A camera drone has four arms, each with one rotor above and one below. Datum: the rotor axis, with x outward.

- Upper motor: base 22 mm across, four M3 holes on a 16 mm circle at 45° to x, a 4 mm screw head at its centre.
- The lower motor's carrier lies against the underside, held at x = -26 and 17 by M3 screws. Its four motor screw heads, 5.7 across and 1.65 high, stand up on a 16 mm circle, in line with x and across it. The carrier has its own pockets, 6.2 across and 2 deep, for the upper motor's screw heads under the arm.
- Duct posts with M3 studs stand at x = ±72.
- Centre plates clamp the arm above and below, inward of x = -79.5, with an M3 screw at x = -84.1.
- An M3 screw at x = -91.6 holds electronics and stays in place when the arm is pulled outward.
- Keep 16 mm from the craft's centre, x = -113.1.
- Both rotors together lift 23 N at the axis.
- The arm crosses a 131 mm air duct and should block little of it.
- Motor leads are taped along it, and a chafed one must not short.
- 1,600 a year.

The arm is a cantilever in an airstream, so I want it narrow, light and non-conducting beside motor leads. I route it from 5 mm phenolic laminate, 13 mm wide. At the edge of the centre plates 23 N x 79.5 mm gives 34 MPa, against about 100. A 3 mm arm would reach 94 MPa.

The post hole at x = -72 would weaken the section near the root, so the edges swell there by the hole's width. Under the motor the arm widens to 25 mm to carry the 22 mm base. A 6 mm centre hole clears the motor's central screw head.

Four pockets, 6.2 across and 2 deep, take the lower motor's screw heads, so the carrier lies flat. The root has an open slot instead of a hole for the electronics screw; the arm can then slide off outward. Screw holes are 3.2 mm. There is a spare one at x = 47.9.

CAD program (CadQuery, mm):

```python
"""Arm. Along x, with the upper motor's axis at the origin."""

import math
import cadquery as cq

MOTOR_XY = 80
BOSS_R = 72  # four bosses on each duct, one pair in line with the arm
ARM_T = 5
MOTOR_R = MOTOR_XY * math.sqrt(2)
M3_CLEAR = 3.2
ROOT_R = 17
ARM_HALF = 6.5
PAD_HALF = 12.5
EYE_R = 4.5
ARM_SCREW_R = 29
PLATE_SCREW_X = (-26, 17)  # from the motor's axis
SPARE_HOLE_R = 161
HEAD_POCKET_D, HEAD_POCKET_H = 6.2, 2
MOTOR_PCD = 16
STACK_PITCH = 30.5


def both_sides(corners):
    """The corners and their mirror image about the x axis."""
    return [*corners, *[(x, -y, r) for x, y, r in reversed(corners)]]


def motor_pad(start, end):
    """One side of the swelling under a motor."""
    return [(-22, start, 12), (-8, PAD_HALF, 10), (8, PAD_HALF, 10), (18, end, 6)]


root, tip = ROOT_R - MOTOR_R, BOSS_R + EYE_R
swelling = [(-BOSS_R + x, ARM_HALF + out, 4) for x, out in ((-7, 0), (-2.5, M3_CLEAR / 2), (2.5, M3_CLEAR / 2), (7, 0))]  # makes up for the inner post's hole
corners = both_sides([(root, ARM_HALF, 2), *swelling, *motor_pad(ARM_HALF, 5.5), (tip, EYE_R, 4.3)])

arm = cq.Workplane("XY").polyline([(x, y) for x, y, r in corners]).close().extrude(ARM_T)
for x, y, r in corners:
    arm = arm.edges("|Z").edges(cq.selectors.NearestToPointSelector((x, y, ARM_T / 2))).fillet(r)

along = [ARM_SCREW_R - MOTOR_R, -BOSS_R, *PLATE_SCREW_X, SPARE_HOLE_R - MOTOR_R, BOSS_R]
slot_reach = STACK_PITCH / math.sqrt(2) - ROOT_R
arm = (
    arm.pushPoints([(x, 0) for x in along])
    .circle(M3_CLEAR / 2)
    .cutBlind(ARM_T)
    .polarArray(MOTOR_PCD / 2, 45, 360, 4)
    .circle(M3_CLEAR / 2)
    .cutBlind(ARM_T)
    .pushPoints([(0, 0)])
    .circle(3)
    .cutBlind(ARM_T)
    .pushPoints([(root, 0)])
    .slot2D(2 * slot_reach + M3_CLEAR, M3_CLEAR)  # slides off the stack screw
    .cutBlind(ARM_T)
    .polarArray(MOTOR_PCD / 2, 0, 360, 4)  # room for the lower motor's screw heads
    .circle(HEAD_POCKET_D / 2)
    .cutBlind(HEAD_POCKET_H)
)

result = arm
```
